In a gas fireplace two supports, one on each side, carry the ceramic logs and hold up a decorative grate bar. Design the support; we use 6,000 a year.

Datum: y from the bar's back face, z from the steel deck.

- The bar is 25 mm high, from z 33 to 58, and is joined to the front of your part.
- Two logs lie across with flat undersides at z 85.5. Each is located by a 5 mm pin on the support, at y 69 and y 176. With the smaller logs on top they weigh 2.3 kg, shared by both supports.
- Two burner tubes, 25 mm in diameter and at about 400 °C, cross at y 18 and y 118 with their undersides at z 85.5. Stay below them.
- The deck has M5 nuts at y -21 and y 208, reached from above.

Flames burn directly over it.

Logs and burner tubes share one level, so the support is a simple bridge with a flat top at z 85.5. I fold it from a 30 mm wide strip of S235, 3 mm thick, laser cut, with four parallel bends. It is painted after the bar is welded on.

Each support carries about 11 N. Even at the middle of the 192 mm bridge that gives only 11 x 192 / 4 / 45 = 12 N/mm². The 3 mm thickness leaves a wide margin for steel softened by the flames, and gives the log pins a firm hold in their 5 mm holes at y 69 and 176.

The front leg's outer face is at y 0, flat against the bar, so the weld needs no spacer. The feet turn outward, away from the bridge. Their 5.8 mm holes at y -21 and 208 are therefore open to a screwdriver from above.

CAD program (FreeCAD, mm):

```python
"""Grate runner. The brief's datum, the bar's back face and the deck, lies at y = 104 and z = 208.4 here."""

import FreeCAD as App
import Part
from FreeCAD import Vector

BOX_T = 1.2
RUNNER_T = 3
M5_CLEAR = 5.8
HEIGHT = 880
MID = HEIGHT / 2
BOX_UP = 236
FLOOR_Z = MID - BOX_UP + BOX_T
GASKET_T = 2
UNDER = FLOOR_Z + GASKET_T
DECK = UNDER + BOX_T
TUBE_D = 25
BURNER_H = 98
RUNNER_W = 30
RUNNER_FRONT = 104
RUNNER_BACK = 296
RUNNER_FEET = (83, 312)
LOG_Z = DECK + BURNER_H - TUBE_D / 2
LOG_Y = (173, 280)
STUD = (5, 30)

front, back, low = RUNNER_FRONT + RUNNER_T, RUNNER_BACK - RUNNER_T, DECK
top = LOG_Z - RUNNER_T
toe, heel = RUNNER_FEET[0] - 9, RUNNER_FEET[1] + 9

# The bent strip's profile, with sharp corners
profile = [
    (toe, low),
    (front, low),
    (front, top),
    (back, top),
    (back, low),
    (heel, low),
    (heel, low + RUNNER_T),
    (RUNNER_BACK, low + RUNNER_T),
    (RUNNER_BACK, LOG_Z),
    (RUNNER_FRONT, LOG_Z),
    (RUNNER_FRONT, low + RUNNER_T),
    (toe, low + RUNNER_T),
]
points = [Vector(-RUNNER_W / 2, y, z) for y, z in profile]
part = Part.Face(Part.makePolygon(points + points[:1])).extrude(Vector(RUNNER_W, 0, 0))


def bends(shape, heights):
    """The edges across the strip at these heights, without the ends of the feet."""
    edges = []
    for edge in shape.Edges:
        c = edge.CenterOfMass
        across = abs(c.x) < 1e-4 and RUNNER_FRONT - 1 < c.y < RUNNER_BACK + 1
        if across and any(abs(c.z - z) < 1e-4 for z in heights):
            edges.append(edge)
    return edges


# Bends: inside radius RUNNER_T, outside radius twice that
part = part.makeFillet(RUNNER_T, bends(part, (low + RUNNER_T, top)))
part = part.makeFillet(2 * RUNNER_T, bends(part, (low, LOG_Z)))

# Screw holes in the feet, stud holes in the top
foot_holes = [Part.makeCylinder(M5_CLEAR / 2, 8, Vector(0, y, DECK - 4)) for y in RUNNER_FEET]
stud_holes = [Part.makeCylinder(STUD[0] / 2, 8, Vector(0, y, LOG_Z - 4)) for y in LOG_Y]

result = part.cut(foot_holes + stud_holes)
Part.show(result)
```
